We need the top cover of a palm-sized toy submarine's outer hull. It fills with water at launch, so air must get out at the top. Positions in mm: x aft from 1 mm behind the bow collar's front edge, z up from the hull axis.

The bottom half meets it at z -1.5, with four 2 x 6 screws (heads 3.4 across) driven from above at x 3.4 and 68.2, y ±23. Round each screw the bottom half has a raised pilot, 0.45 high, which tapers from 3.36 to 2.76 across. Inside lies a dry hull of radius 19.3, x 1.7 to 67.9. Its raised trunk, x 21 to 55 and 11.6 wide, carries fittings up to z 24.8. From it a clear dome, x 22.4 to 41 and 9.2 wide, rises to z 32, and a 6.6 mm knob at x 50.4 rises to z 30; both must show.

The dry hull's flange (radius 21.2, x 0.55 to 1.7, with flats at y ±19.85 that keep it from turning) is held at the bow. The stern cap's lug, 5.6 wide, of the same radius, x 68.5 to 70.7, is shut at top centre and turns 20° to port (-y) between stops. Yearly need: 100,000.

The barrel alone, 21.3 mm in radius, is too low for fittings that reach z 24.8. A tower therefore stands on it, with its deck at z 26.2. Under the 1.2 mm deck the room ends at z 25.0, 0.2 mm above the fittings. The dome comes through an oval with about 0.2 mm of play and the knob through a 7 mm hole.

The shell is moulded in ABS. A raised collar at each end makes room for a groove of 21.4 mm radius: the front one holds the flange, the rear one the cap's lug. Blocks in the rear groove stop the lug at both ends of its turn, and two pips outside mark these places.

Air leaves by a curved slot in the deck and six 1.1 mm holes in each flank of the tower. These holes and the side vents lie across the main pull, so each flank needs a slide. The screw heads sit in 3.8 mm wells in four lugs.

CAD program (CadQuery, mm):

```python
"""Upper shell."""

import math
import cadquery as cq

WALL = 1.2
SIDES = (-1, 1)
BARREL_R = 21.3
BORE_R = BARREL_R - WALL
COLLAR_R = 22.6
GROOVE_R = COLLAR_R - WALL
BOW_X, STERN_X = -1, 72
BARREL_X = (7, 65)
SEAM_Z = -1.5
PANEL_LINE_X = 56
STRAKE_ANGLE = 51
LUG_X, LUG_Y = (3.4, 68.2), 23
LUG_LENGTH, LUG_FACE, LUG_OUT, LUG_TOP, LUG_SLOPE = 7.2, 4.2, 25.9, 6.8, 18
LUG_FLOOR, LUG_PILOT = SEAM_Z + 1.3, 0.45
HATCH = [(16, 13.3), (22.3, 13.3), (24, 11), (24.4, 1), (23.4, -0.3), (16.2, -0.3), (11, 3.7), (10.6, 10.4)]
HATCH_DEPTH = 0.6
VENT_X, VENT_Z = (27, 53.4), (2.8, 8.9)
TOWER_X, TOWER_HALF, TOWER_FOOT = (8.8, 57), 8.5, 18.5
DECK_X, DECK_HALF, DECK_Z = (13.4, 56.4), 7.6, 26.2
AIR_SLOT_X, AIR_SLOT_HALF, AIR_SLOT_BOW, AIR_SLOT_WIDTH = 15.9, 4.4, 1.1, 1.8
TOWER_HOLE_X, TOWER_HOLE_PITCH, TOWER_HOLES, TOWER_HOLE_Z, TOWER_HOLE_D = 12.4, 7.4, 6, 21.4, 1.1
TOWER_BLEND = 1.2
PLINTH_TOP = 28
TOP_DOME_X = (22.4, 41)
TOP_DOME_HALF = 4.6
KNOB_X = 50.4
KNOB_D = 6.6
UNLOCK_ANGLE = 20
BAYONET_WIDTH, BAYONET_STOP = 5.6, 2
CRADLE_X = (8.3, 63.7)
INNER_R = 19.3
HULL_CLEAR = 2.2
HULL_WELL = 3.8


def plan(x0, x1, half, z, y=0, plane="XY"):
    """A rectangle at height z."""
    return cq.Workplane(plane).workplane(offset=z).center((x0 + x1) / 2, y).rect(x1 - x0, 2 * half)


def oval(x0, x1, half, z):
    return cq.Workplane("XY").workplane(offset=z).center((x0 + x1) / 2, 0).slot2D(x1 - x0, 2 * half)


def loft(lower, upper):
    return cq.Solid.makeLoft([lower.val(), upper.val()], True)


def closed(profile):
    """A profile (x, radius) closed along its axis."""
    return [(profile[0][0], 0), *profile, (profile[-1][0], 0)]


def mirrored(profile):
    return [*profile, *((x, -r) for x, r in reversed(profile))]


def half_round(profile, depth):
    """A profile turned over the top half, with straight sides down to that depth."""
    sides = cq.Workplane("XY").polyline(mirrored(profile)).close().extrude(-depth)
    return cq.Workplane("XY").polyline(closed(profile)).close().revolve(180, (0, 0, 0), (1, 0, 0)).union(sides)


def core(radius):
    """A long cylinder on the barrel's axis."""
    return cq.Workplane("XY").cylinder(4 * STERN_X, radius).rotate((0, 0, 0), (0, 1, 0), 90)


def barrel_profile():
    front, rear = BARREL_X
    return [(BOW_X, BORE_R), (BOW_X + 0.5, COLLAR_R - 0.9), (BOW_X + 1.4, COLLAR_R), (front - 0.8, COLLAR_R), (front - 0.2, COLLAR_R - 0.5), (front, BARREL_R),
            (PANEL_LINE_X - 0.25, BARREL_R), (PANEL_LINE_X, BARREL_R - 0.2), (PANEL_LINE_X + 0.25, BARREL_R),
            (rear - 0.4, BARREL_R), (rear - 0.2, COLLAR_R - 0.6), (rear + 0.4, COLLAR_R), (STERN_X - 0.5, COLLAR_R), (STERN_X - 0.15, COLLAR_R - 0.35), (STERN_X, BORE_R)]


def bore_profile():
    """A groove in each collar, for the dry hull's flange and the stern cap's lug, and two cradles for the inner hull"""
    seat, pad = INNER_R + 0.05, BORE_R - 0.4
    return [(BOW_X - 20, BORE_R), (0.35, BORE_R), (0.5, GROOVE_R), (5.4, GROOVE_R), (5.6, BORE_R),
            (CRADLE_X[0] - 0.7, BORE_R), (CRADLE_X[0] - 0.4, seat), (CRADLE_X[0] + 0.4, seat), (CRADLE_X[0] + 0.6, pad), (25, pad), (26, BORE_R),
            (CRADLE_X[1] - 0.7, BORE_R), (CRADLE_X[1] - 0.4, seat), (CRADLE_X[1] + 0.4, seat), (CRADLE_X[1] + 0.7, BORE_R),
            (66.2, BORE_R), (66.4, GROOVE_R), (STERN_X - 1.4, GROOVE_R), (STERN_X - 1.25, BORE_R), (STERN_X + 20, BORE_R)]


def collar_fittings(up):
    """What stands in the collars' grooves of the upper (1) or lower (-1) shell, the notch that lets a bayonet lug in, and the gaps in the cradles"""
    open_y = GROOVE_R * math.sin(math.radians(UNLOCK_ANGLE)) + BAYONET_WIDTH / 2 * math.cos(math.radians(UNLOCK_ANGLE))
    stops = [(LUG_X[1], up * y, up * GROOVE_R) for y in (BAYONET_WIDTH / 2 + 0.05 + BAYONET_STOP / 2, -open_y - BAYONET_STOP / 2)]
    fillings = cq.Workplane("XY").pushPoints(stops).box(5.6, BAYONET_STOP, 12)
    for x in LUG_X:
        for side in SIDES:
            backing = [(side * (BORE_R + 0.08), -3 * up), (side * (BORE_R - 0.1), 10 * up), (side * LUG_OUT, 10 * up), (side * LUG_OUT, -3 * up)]
            fillings = fillings.union(cq.Workplane("YZ", origin=(x, 0, 0)).polyline(backing).close().extrude(3.2, both=True))
    fillings = fillings.cut(core(BORE_R))

    notch = (
        cq.Workplane("XY")
        .box(3.4, open_y - 4, 12)
        .translate((STERN_X, -up * (open_y + 4) / 2, up * GROOVE_R))
        .intersect(core(GROOVE_R))
    )
    openings = notch
    for x0, x1 in ((CRADLE_X[0] - 1, CRADLE_X[0] + 5), (CRADLE_X[1] - 1, CRADLE_X[1] + 1)):  # they let water into the grooves and air out
        gap = loft(plan(x0, x1, 2.6, up * (INNER_R - 1)), plan(x0, x1, 2.5, up * COLLAR_R))
        openings = openings.union(cq.Workplane(obj=gap).intersect(core(BORE_R - 0.02)))
    return fillings, openings


def lug(x, side, z):
    """A screw lug with slanting flanks, from the seam to that height."""
    def section(at, less):
        flank = [(LUG_LENGTH / 2 - less, BORE_R - 4), (LUG_LENGTH / 2 - less, COLLAR_R - 1), (LUG_FACE / 2 - less, LUG_OUT - less)]
        points = [(x + dx, side * y) for dx, y in (*flank, *((-dx, y) for dx, y in reversed(flank)))]
        return (
            cq.Sketch()
            .polygon([*points, points[0]])
            .vertices(">Y" if side > 0 else "<Y")
            .fillet(0.6)
            .moved(cq.Location((0, 0, at)))
        )

    top = (
        cq.Workplane("XY")
        .box(12, 12, 6, centered=(True, True, False))
        .rotate((0, 0, 0), (1, 0, 0), -side * LUG_SLOPE)
        .translate((x, side * LUG_Y, LUG_TOP))
    )
    return cq.Workplane("XY").placeSketch(section(SEAM_Z, 0), section(z, 0.12)).loft(ruled=True).cut(top)


def tower(inset):
    """The tower's body, or with an inset the room inside it."""
    def level(x, half, z, more):
        points = [(x[0] + more, inset - half), (x[1] - inset, inset - half), (x[1] - inset, half - inset), (x[0] + more, half - inset)]
        return (
            cq.Sketch()
            .polygon([*points, points[0]])
            .vertices(">X")
            .fillet(3.2 - inset)
            .moved(cq.Location((0, 0, z)))
        )

    foot = level(TOWER_X, TOWER_HALF, TOWER_FOOT, 1.2 * inset)
    deck = level(DECK_X, DECK_HALF, DECK_Z - inset, 0.6 * inset)
    body = cq.Workplane("XY").placeSketch(foot, deck).loft(ruled=True)
    body = body.edges(">Z").edges("<X").fillet(5 - inset)
    if inset:
        return body.union(cq.Workplane("XY").placeSketch(foot).extrude(-2))
    return body.edges().filter(lambda e: e.BoundingBox().zmin > TOWER_FOOT + 5 and abs(e.Center().y) > 6).fillet(0.7)


def tower_blend(side):
    """The hollow between the tower's flank and the barrel."""
    slope = (TOWER_HALF - DECK_HALF) / (DECK_Z - TOWER_FOOT)
    z = math.sqrt((BARREL_R + TOWER_BLEND) ** 2 - (TOWER_HALF + TOWER_BLEND - 0.2) ** 2)
    y = TOWER_HALF - slope * (z - TOWER_FOOT) + TOWER_BLEND
    sunk = BARREL_R / (BARREL_R + TOWER_BLEND) - 0.01
    length = TOWER_X[1] - TOWER_X[0] - 4.8
    corners = [(side * a, b) for a, b in ((y, z), (y - TOWER_BLEND - 0.3, z), (y - TOWER_BLEND - 0.3, sunk * z), (sunk * y, sunk * z))]
    start = cq.Workplane("YZ", origin=(TOWER_X[0] + 1.4, 0, 0))
    hollow = start.moveTo(side * y, z).circle(TOWER_BLEND + 0.03).extrude(length)
    return cq.Workplane("YZ", origin=(TOWER_X[0] + 1.4, 0, 0)).polyline(corners).close().extrude(length).cut(hollow)


def upper_room():
    fillings, openings = collar_fittings(1)
    return half_round(bore_profile(), 1 - SEAM_Z).cut(fillings).union(openings).union(tower(WALL))


shell = half_round(barrel_profile(), -SEAM_Z)
for side in SIDES:  # a shallow groove marks the strake along each shoulder
    strake = cq.Plane(cq.Location((0, 0, 0), (1, 0, 0), side * (90 - STRAKE_ANGLE)))
    shell = shell.cut(loft(
        plan(BARREL_X[0] + 0.5, BARREL_X[1] - 0.9, 0.35, BARREL_R - 0.25, plane=strake),
        plan(BARREL_X[0] + 0.1, BARREL_X[1] - 0.5, 0.75, BARREL_R + 0.1, plane=strake),
    ))
for side in SIDES:
    panel = cq.Wire.makePolygon([cq.Vector(x, side * 15, z) for x, z in HATCH], close=True)
    rim = panel.offset2D(8 * math.tan(math.radians(2)), "intersection")[0].moved(cq.Location((0, side * 8, 0)))
    hatch = cq.Workplane(obj=cq.Solid.makeLoft([panel, rim], True)).cut(core(BARREL_R - HATCH_DEPTH))
    shell = shell.cut(hatch)

shell = shell.union(tower(0))
for side in SIDES:
    shell = shell.union(tower_blend(side))
x0, x1 = TOP_DOME_X
shell = shell.union(loft(oval(x0 - 4, x1 + 2.6, 6.6, DECK_Z - 0.2), oval(x0 - 1.5, x1 + 1.2, 5.8, PLINTH_TOP)))  # plinth
shell = shell.union(loft(plan(34, 36.4, 7.1, DECK_Z - 0.2), plan(34.6, 35.8, 6, PLINTH_TOP - 0.3)))  # its buttresses
for x in LUG_X:
    for side in SIDES:
        shell = shell.union(lug(x, side, LUG_TOP + 1.5))
pips = [(STERN_X - 1.5, -COLLAR_R * math.sin(a), COLLAR_R * math.cos(a) - 0.3) for a in (0, math.radians(UNLOCK_ANGLE))]
for pip in (*pips, (KNOB_X - KNOB_D / 2 - 1.1, 0, DECK_Z - 0.3)):  # marks for the stern cap and the knob
    shell = shell.union(cq.Solid.makeCone(0.7, 0.4, 1, cq.Vector(*pip)))

shell = shell.cut(upper_room())
shell = shell.cut(loft(
    oval(x0 - 0.1, x1 + 0.1, TOP_DOME_HALF + 0.1, DECK_Z - 2),
    oval(x0 - 0.2, x1 + 0.2, TOP_DOME_HALF + 0.2, PLINTH_TOP + 1),
))

slot_r = (AIR_SLOT_HALF ** 2 + AIR_SLOT_BOW ** 2) / (2 * AIR_SLOT_BOW)
slot_angle = math.asin(AIR_SLOT_HALF / slot_r)
slot_in, slot_out = slot_r - AIR_SLOT_WIDTH / 2, slot_r + AIR_SLOT_WIDTH / 2


def on_slot(radius, angle):
    return AIR_SLOT_X + slot_r - radius * math.cos(angle), radius * math.sin(angle)


deck_openings = (
    cq.Workplane("XY", origin=(0, 0, DECK_Z - 4))
    .moveTo(*on_slot(slot_in, -slot_angle))
    .threePointArc(on_slot(slot_in, 0), on_slot(slot_in, slot_angle))
    .tangentArcPoint(on_slot(slot_out, slot_angle), relative=False)
    .threePointArc(on_slot(slot_out, 0), on_slot(slot_out, -slot_angle))
    .tangentArcPoint(on_slot(slot_in, -slot_angle), relative=False)
    .close()
    .moveTo(KNOB_X, 0)
    .circle(KNOB_D / 2 + 0.2)
    .extrude(5)
)
shell = shell.cut(deck_openings)

for side in SIDES:  # air holes in the tower's flanks
    shell = shell.cut(
        cq.Workplane("XZ", origin=(0, side * TOWER_HALF, 0))
        .pushPoints([(TOWER_HOLE_X + TOWER_HOLE_PITCH * k, TOWER_HOLE_Z) for k in range(TOWER_HOLES)])
        .circle(TOWER_HOLE_D / 2)
        .extrude(2, both=True)
    )
for side in SIDES:  # upper vents
    middle, half = sum(VENT_Z) / 2, (VENT_Z[1] - VENT_Z[0]) / 2
    shell = shell.cut(loft(
        plan(VENT_X[0] + 1, VENT_X[1] - 5, half - 0.25, -side * 17.5, y=middle, plane="XZ"),
        plan(*VENT_X, half, -side * 22, y=middle, plane="XZ"),
    ))
for x in LUG_X:
    for side in SIDES:
        y = side * LUG_Y
        shell = shell.cut(cq.Solid.makeCone(HULL_WELL / 2 - 0.05, HULL_WELL / 2 + 0.08, 12, cq.Vector(x, y, LUG_FLOOR)))
        shell = shell.cut(cq.Solid.makeCylinder(HULL_CLEAR / 2, 4, cq.Vector(x, y, LUG_FLOOR - 2)))
        # takes the lower lug's pilot
        shell = shell.cut(cq.Solid.makeCone(1.8, 1.5, LUG_PILOT, cq.Vector(x, y, SEAM_Z)))

result = shell
```
